Armature shaft for a 180 W motor, 1,350 rpm, 12,000 a year. All stations are in mm from its rear end.

- **0 to 9:** ball bearing, 10 bore, inner ring 16.4 outside.
- **13.5 to 33.5:** commutator, 14.5 bore, pressed on from the rear.
- **70.5 to 138.5:** laminated core, 15.97 bore, pressed on from the rear; it must stop at 138.5. An insulating sleeve of 18.1 bore follows it to 156.5.
- **169 to 180:** ball bearing, 15 bore, inner ring 21.4 outside, locked both ways; a 15 x 1 retaining ring goes in front.
- **182.5 to 187.5:** seal lip for 15.
- **188.5 to 224.5:** output, 12 mm, with a flat 30 long and 11 across at the end.

The pulley pulls 580 N sideways at 209.5, or pushes 670 N inwards. Peak torque is 2.5 N m. The core has 0.7 mm of air round it.

Everything from the rear has to pass over what comes before its seat, so the diameters climb: 10, 14.5, 15.8, 16, then an 18 mm shoulder that stops the core. The 15.8 step lets the core slide until the last 69.5 mm of its travel. A 20 mm collar gives the front bearing a 19.7 mm abutment, and from there the shaft drops to 15 and 12.

The output end is weakest at the 11.5 mm relief, 21 mm from the pull: 12.2 N m on 149 mm³ is 82 MPa. C45 carries that in rotation with room for the notch. Between the bearings a 16 mm shaft bows about 0.06 mm, small against the air gap.

I turn it from each end against the tailstock, knurl the core and commutator seats so that they hold torque, and mill the flat. Both journals and the output are ground, with 1 mm reliefs at their shoulders for the wheel.

The part in CadQuery (millimetres):

```python
"""Shaft, with its rear end at z = 0. Both journals and the output end (12, 0/-0.02) are ground.

Names that end in _Z are measured from the motor's rear face, which lies 4.5 behind the shaft's rear end.
"""

from math import dist, radians, tan
import cadquery as cq

BODY_L = 192  # the motor's rear face to its mounting face
CHAMFER = 0.5
REAR_BEARING = (10, 16.4, 30, 9)  # 6200: bore, inner ring, outside, width
REAR_SEAT_Z = 3
WAVE_H = 1.5
REAR_BEARING_Z = REAR_SEAT_Z + WAVE_H
REAR_BOSS_Z = REAR_BEARING_Z + REAR_BEARING[3]
FRONT_BEARING = (15, 21.4, 35, 11)  # 6202
FRONT_SEAT = 7.5
SHAFT_RING_D = 14.3
SHAFT_RING_T = 1
RING_PLAY = 0.1
FRONT_BEARING_Z = BODY_L - FRONT_SEAT - FRONT_BEARING[3]
CORE_Z, SHEETS, SHEET_T = 75, 136, 0.5
CORE_L = SHEETS * SHEET_T
INSULATOR_T = 1.5
INSULATOR_L = 18
COMMUTATOR_L = 20
COMMUTATOR_Z = 18
SHAFT_D, SHAFT_OUT, FLAT_L, FLAT_ACROSS = 12, 37, 30, 11
COMMUTATOR_SEAT_D, LEAD_IN_D, CORE_SEAT_D, CORE_STOP_D, COLLAR_D = 14.5, 15.8, 16, 18, 20
SHOULDER_EDGE = 0.15  # leaves the bearings their abutments: 14.2 for the 6200, and over 19.2 for the 6202
JOURNAL_PRESS = 0.005
RELIEF_W, RELIEF_DEPTH, CENTRE_D = 1, 0.25, 3
SHAFT_L = BODY_L + SHAFT_OUT - REAR_BEARING_Z
SHAFT_STEPS = [(d, z - REAR_BEARING_Z, edge) for d, z, edge in (
    (REAR_BEARING[0] + JOURNAL_PRESS, REAR_BOSS_Z, CHAMFER),
    (COMMUTATOR_SEAT_D, COMMUTATOR_Z + COMMUTATOR_L, SHOULDER_EDGE),
    (LEAD_IN_D, CORE_Z - INSULATOR_T, SHOULDER_EDGE),
    (CORE_SEAT_D, CORE_Z + CORE_L, CHAMFER),
    (CORE_STOP_D, CORE_Z + CORE_L + INSULATOR_L + CHAMFER, SHOULDER_EDGE),
    (COLLAR_D, FRONT_BEARING_Z, CHAMFER),
    (FRONT_BEARING[0] + JOURNAL_PRESS, BODY_L + 1, SHOULDER_EDGE),
    (SHAFT_D, BODY_L + SHAFT_OUT, CHAMFER))]
SHAFT_GROOVE = BODY_L - FRONT_SEAT - REAR_BEARING_Z


def slope(angle):
    return tan(radians(angle))


def shaft_grooves():
    """Root diameter, start and width of each groove in the shaft."""
    rear, _, _, core, _, collar, front, output = SHAFT_STEPS
    return [*((d - 2 * RELIEF_DEPTH, z - RELIEF_W, RELIEF_W) for d, z, _ in (rear, core)), (front[0] - 2 * RELIEF_DEPTH, collar[1], RELIEF_W),
            (SHAFT_RING_D, SHAFT_GROOVE, SHAFT_RING_T + RING_PLAY), (output[0] - 2 * RELIEF_DEPTH, front[1], RELIEF_W)]


# The knurls under core and commutator are drawn smooth
c = CHAMFER
outline, last = [(0, 0)], (0, 0)
for d, z, edge in SHAFT_STEPS:
    last_d, start = last
    if d > last_d:
        lead = min(edge, (d - last_d) / 2)
        outline += [(d / 2 - lead, start), (d / 2, start + edge)]
    else:
        outline[-1:] = [(last_d / 2, start - edge), (last_d / 2 - edge, start), (d / 2, start)]
    outline.append((d / 2, z))
    last = d, z
outline[-1:] = [(SHAFT_D / 2, SHAFT_L - c), (SHAFT_D / 2 - c, SHAFT_L), (0, SHAFT_L)]
points = [p for p, q in zip(outline, outline[1:] + outline[:1]) if dist(p, q) > 1e-5]
shaft = cq.Workplane("XZ").polyline(points).close().revolve(360, (0, 0), (0, 1))

# Reliefs at the shoulders, and the retaining ring's groove
for d, z, width in shaft_grooves():
    shaft = shaft.cut(cq.Workplane("XY", origin=(0, 0, z)).circle(COLLAR_D).circle(d / 2).extrude(width))

# Centre holes
depth = CENTRE_D / 2 / slope(30)
for z, direction in ((0, 1), (SHAFT_L, -1)):
    shaft = shaft.cut(cq.Workplane(obj=cq.Solid.makeCone(
        CENTRE_D / 2, 0, depth, cq.Vector(0, 0, z), cq.Vector(0, 0, direction))))

# Drive flat
shaft = shaft.cut(cq.Workplane("XY", origin=(0, -FLAT_ACROSS, SHAFT_L)).rect(SHAFT_D, SHAFT_D).extrude(-FLAT_L))

result = shaft
```
